The series coil of an RF match carries 1,200 W at 13.56 MHz to a plasma chamber. Required: about 1 microhenry, air-cored, cooled by a fan's draught.

Its ends are fixed by two copper terminals:
- The lower end lies on a flat plate and is soldered along 20 mm.
- The upper end enters a terminal bar 7.9 mm thick, bored to suit, and is soldered along 20 mm. The bar reaches 5 mm from the wire's middle toward the coil's axis.
- Both ends point the same way and are parallel. They are 58 mm apart sideways, and the upper one is 41 mm higher.

The coil must carry itself between the terminals, without a former. Turns must not touch, as there is high RF voltage along the coil. 200 a year.

Ends that are parallel, point the same way and lie on opposite sides ask for a whole number of turns plus a half, on a mean radius of 29 mm. The height is given as well, so the number of turns sets the inductance. By Wheeler's formula, 4.5 turns over 41 mm give 1.0 µH. With 3.5 turns it would be 0.6, with 5.5 turns 1.5.

The coil is bent from 5 mm copper wire, silver-plated because RF flows only in the skin. The wire is stiff enough to stand without a former, and still leaves 1.4 mm of metal above and below it in the upper terminal.

The pitch is 9.1 mm, so 4.1 mm of air remain between turns for insulation and cooling. The tightest place is under the upper terminal bar, which passes 1.8 mm above the next turn. Even with 3 kV along the whole coil, one turn's share is 0.7 kV, and 1.8 mm of air holds over 4 kV; but the coil must be soldered in with that gap kept open, since a touch there shorts a turn. Straight tails of 20 mm run on from each end and give the solder its full length.

CAD program (CadQuery, mm):

```python
"""Inductor."""

import cadquery as cq

THIN = 1.9
STRAP_T = 1.52
RF_HOLE_Z = 474
MATCH_Z = 315
STOOL_H = 36
CAPACITOR_H = 72
INDUCTOR_R = 29
INDUCTOR_WIRE = 5
INDUCTOR_TURNS = 4.5
INDUCTOR_TAIL = 20
TERMINAL_T = 7.94
CAPACITOR_TOP = THIN + STOOL_H + CAPACITOR_H
INDUCTOR_PITCH = (RF_HOLE_Z - MATCH_Z - CAPACITOR_TOP - STRAP_T - (INDUCTOR_WIRE + TERMINAL_T) / 2) / INDUCTOR_TURNS


def make_inductor():
    """1 microhenry; its tails are soldered over their whole length, on its foot and in the output terminal."""
    helix = cq.Wire.makeHelix(INDUCTOR_PITCH, INDUCTOR_PITCH * INDUCTOR_TURNS, INDUCTOR_R)
    return (
        cq.Workplane("XZ")
        .moveTo(INDUCTOR_R, 0)
        .circle(INDUCTOR_WIRE / 2)
        .sweep(helix, isFrenet=True)
        .faces("%PLANE")
        .extrude(INDUCTOR_TAIL)
    )


result = make_inductor()
```
